Under the port quarter of a small boat's deck we need a reinforcement. The deck is 3 mm ABS, and it carries an antenna and an emergency stop button side by side.

Datum is the antenna's axis; x runs forward, y to port. The antenna's socket passes through the deck in a 16.25 mm hole, with four M3 screws on an 18.2 mm square. The button sits at x = 55, y = -49. It has an M22 body and a nut 27 mm across flats, tightened from below. That nut and the antenna's socket are nickel-plated brass; the antenna's screws and nuts are stainless steel.

The deck's underside is level round both, but turns down into the stern 29 mm aft of the datum. Outboard the level part ends at y = 17; from x = 35 forward this edge runs inboard, to y = 0 at x = 78, and beyond it the deck rises.

Allow for 5 g of slamming on the antenna, which weighs 260 g with its centre of mass 225 mm up, and for a 200 N slap on the button. The air inside is damp and salty. Quantity: 150 a year.

Slamming gives 0.26 x 49 x 0.225 = 2.9 N m at the antenna's foot. Screws only 18.2 mm apart would put that into a small patch of ABS, about 80 N each. The button adds a hard local push. One plate under both spreads the two loads and saves a second piece.

It is laser-cut from 3 mm 5052 sheet, which stands salt air without a coating, and tumbled to take off the edges. Where brass or stainless steel touches it in the damp it would corrode, so the nuts go on with jointing compound under them, and it also fills the antenna's five holes round socket and screws, which have only 0.2 mm to spare. It must be free of solvent, which could crack the ABS. It needs no bends, as the deck is level round both fittings. Only the plate's forward outboard corner reaches under the deck's rise, and stands up to about 5 mm clear of it; both loads are far from there, so this does no harm.

The outline is 102 x 86 mm with 8 mm corners. It starts 24 mm aft of the antenna, clear of the stern's turn, and ends 23 mm beyond the button's axis, so the 27 mm nut bears fully on metal. The button's hole is 22.3 mm. The antenna's five holes repeat the deck's, so the same screws clamp socket, deck and plate together.

The model, in build123d:

```python
"""Stop plate. Spreads the port antenna's leverage under the deck, and takes the blow on the stop button"""

from build123d import *

ANTENNA_X = 55
ANTENNA_Y = 234
SIDES = (1, -1)
DOUBLER = 3
ANTENNA_PLATE = (64, 70)
ANTENNA_PLATE_AT = (8, -20)
STOP_AT = (110, 185)
STOP_THREAD = 22
STOP_PLATE = (102, 86)
N_HOLES = 18.2
N_BORE = 16.25


def grid(length, width):
    return [(sx * length / 2, sy * width / 2) for sx in SIDES for sy in SIDES]


def through(diameter, place, reach=8):
    """A hole through a shell, square to its skin at the place."""
    return Solid.make_cylinder(diameter / 2, 2 * reach).moved(place * Pos(0, 0, -reach))


def n_holes():
    """Diameter and place of the five holes under an antenna socket."""
    return [(N_BORE, Pos()), *((3.4, Pos(x, y)) for x, y in grid(N_HOLES, N_HOLES))]


(x, y), (length, width) = ANTENNA_PLATE_AT, ANTENNA_PLATE
with BuildPart() as plate:
    with BuildSketch():
        with Locations((x - length / 2, y + width / 2)):
            RectangleRounded(*STOP_PLATE, 8, align=(Align.MIN, Align.MAX))
        with Locations((STOP_AT[0] - ANTENNA_X, STOP_AT[1] - ANTENNA_Y)):
            Circle(STOP_THREAD / 2 + 0.15, mode=Mode.SUBTRACT)
    extrude(amount=DOUBLER)
    add([through(*hole) for hole in n_holes()], mode=Mode.SUBTRACT)

result = plate.part
```
